- Outer skin over the left lifting frame of a touring loudspeaker; takes knocks and rain, no lifting load.
- Places (y from the front, z from mid-height). Body: 584 × 355 mm, top and bottom front edges chamfered 9 mm, top and bottom falling 2.75° behind y 495.
- It lies on a metal plate with M5 threads at y 95, 223, 351, 479, z −149.5. Grille flange, M5: y 15, z 0 and ±125.5.
- Rigging pins with 26 mm shoulders pass to the plate at (64 and 508, 149.5). Lanyard screws, M4: z 122.5.
- M6 heads, on washers 12 mm across, stand 7.6 mm proud with them: (148, 286, 424; 164.5), (15; ±164.5, ±146.5), (551; 163.5, 145.5), (54, 530; ±72.5), (282; −72.5, 32.5).
- Pin heads stand 3 mm proud: 26 across at (508, −142.5), (167, −74.5); 22 at (290, −150.5), (508.6, 94.6).
- Handle, M8: (50, 536; ±21). Guard, M6: (161, 286, 411; 144.5).
- Quantity: 200 a year.

Screw heads 7.6 mm high must vanish under a flat skin. I take 12 mm plywood with blind pockets 13 mm wide and 8 deep, which leaves 4 mm outside, or about 2 mm where the edge chamfer cuts in, so no head shows or catches. The four low pin heads get pockets 27 mm wide and 3.5 deep.

The rigging pins must bear on metal, since wood would crush under their shoulders. Their holes are therefore 28 mm, 1 mm clear all round. Handle and guard screws pass through plain holes to the plate behind, so lifting by the handle does not hang on the plywood.

Seven countersunk M5 screws hold the cover: four along the bottom, and three at the front that also catch the grille's flange. Handle and guard clamp it higher up.

The outer edges have a 7 mm chamfer, since a sharp plywood edge splinters when modules are pushed together. The router cuts pockets from the inside, then chamfer and countersinks from the outside.

CAD program (CadQuery, mm):

```python
"""Left end cover.

x runs from the front to the rear and y runs up, with the brief's mid-height at y = 232.5.
The inner face lies on z = 0, the outer one on z = -12.
"""

import math
import cadquery as cq

HEIGHT = 355
DEPTH = 584
LUG_HEIGHT = 55
Z_MID = LUG_HEIGHT + HEIGHT / 2
EDGE_CHAMFER = 9
TAPER_Y, TAPER = 495, 2.75  # behind TAPER_Y, top and bottom fall away by TAPER degrees
COVER = 12
COVER_CHAMFER = 7
PINS_Y = (64, 508)
PIN_Z = 382
PIN_SHOULDER = 26
PIVOT = (PINS_Y[1], 90)
STOP = (290, 82)
CRANK_PIVOT = (167, 158)
CRANK_ARMS = (55, 180)
CRANK_LEAN = 20
SPLAY_CLOSED = 280
PIN_HEAD = (6, 3)
RAIL_Z = 397
RAIL_SCREWS = [(y, RAIL_Z) for y in (148, 286, 424)]
FRONT_SCREWS, REAR_SCREWS = [(15, 397), (15, 379)], [(551, 396), (551, 378)]
FRAME_SCREWS = RAIL_SCREWS + FRONT_SCREWS + [(y, 2 * Z_MID - z) for y, z in FRONT_SCREWS] + REAR_SCREWS
THROUGH_BOLTS = [(y, z) for y in (54, 530) for z in (160, 305)] + [(282, 160), (282, 265)]
COVER_SCREWS = [(y, 83) for y in (95, 223, 351, 479)]
FLANGE_SCREW_Y, FLANGE_SCREWS_Z = 15, (-125.5, 0, 125.5)
LANYARD_Z = 355
HANDLE_Y = (32, 554)
HANDLE_SCREWS = [(y, Z_MID + z) for y in (HANDLE_Y[0] + 18, HANDLE_Y[1] - 18) for z in (-21, 21)]
GUARD = (286, 377)
GUARD_PITCH = 125
GUARD_SCREWS = [(GUARD[0] + k * GUARD_PITCH, GUARD[1]) for k in (-1, 0, 1)]
CLEAR = {3: 3.4, 4: 4.5, 5: 5.5, 6: 6.6, 8: 9}
CSK_M5 = 11.2


def tan(angle):
    return math.tan(math.radians(angle))


def go(point, angle, distance):
    """The point that lies a distance ahead of another in a direction."""
    c, s = math.cos(math.radians(angle)), math.sin(math.radians(angle))
    return point[0] + distance * c, point[1] + distance * s


def fall(y):
    return (y - TAPER_Y) * tan(TAPER)


ROD_EYE = go(CRANK_PIVOT, 90 - CRANK_LEAN, CRANK_ARMS[1])
CASE_EYE = go(ROD_EYE, 0, SPLAY_CLOSED)
PIVOTS = [PIVOT, CRANK_PIVOT]
FRAME_PINS = [STOP, CASE_EYE]


def end_outline(depth):
    top = [(depth, HEIGHT / 2 - fall(depth)), (TAPER_Y, HEIGHT / 2), (EDGE_CHAMFER, HEIGHT / 2), (0, HEIGHT / 2 - EDGE_CHAMFER)]
    return [(y, Z_MID + z) for y, z in top] + [(y, Z_MID - z) for y, z in reversed(top)]


cover = (
    cq.Workplane("XY")
    .polyline(end_outline(DEPTH))
    .close()
    .extrude(COVER)
    .faces(">Z")
    .edges()
    .chamfer(COVER_CHAMFER)
)

cover = (
    cover.faces(">Z")
    .workplane(origin=(0, 0, 0))
    .pushPoints([(y, PIN_Z) for y in PINS_Y])
    .hole(PIN_SHOULDER + 2)
    .pushPoints(HANDLE_SCREWS)
    .hole(CLEAR[8])
    .pushPoints(GUARD_SCREWS)
    .hole(CLEAR[6])
    .pushPoints([(y, LANYARD_Z) for y in PINS_Y])
    .hole(CLEAR[4])
    .pushPoints(COVER_SCREWS + [(FLANGE_SCREW_Y, Z_MID + z) for z in FLANGE_SCREWS_Z])
    .cskHole(CLEAR[5], CSK_M5, 90)
)

# room for the heads of screws and pins
screw_heads = cq.Workplane("XY").pushPoints(FRAME_SCREWS + THROUGH_BOLTS).circle(13 / 2).extrude(8)
pin_heads = cq.Workplane("XY").pushPoints(PIVOTS + FRAME_PINS).circle(27 / 2).extrude(PIN_HEAD[1] + 0.5)
cover = cover.cut(screw_heads).cut(pin_heads)

result = cover.mirror("XY")
```
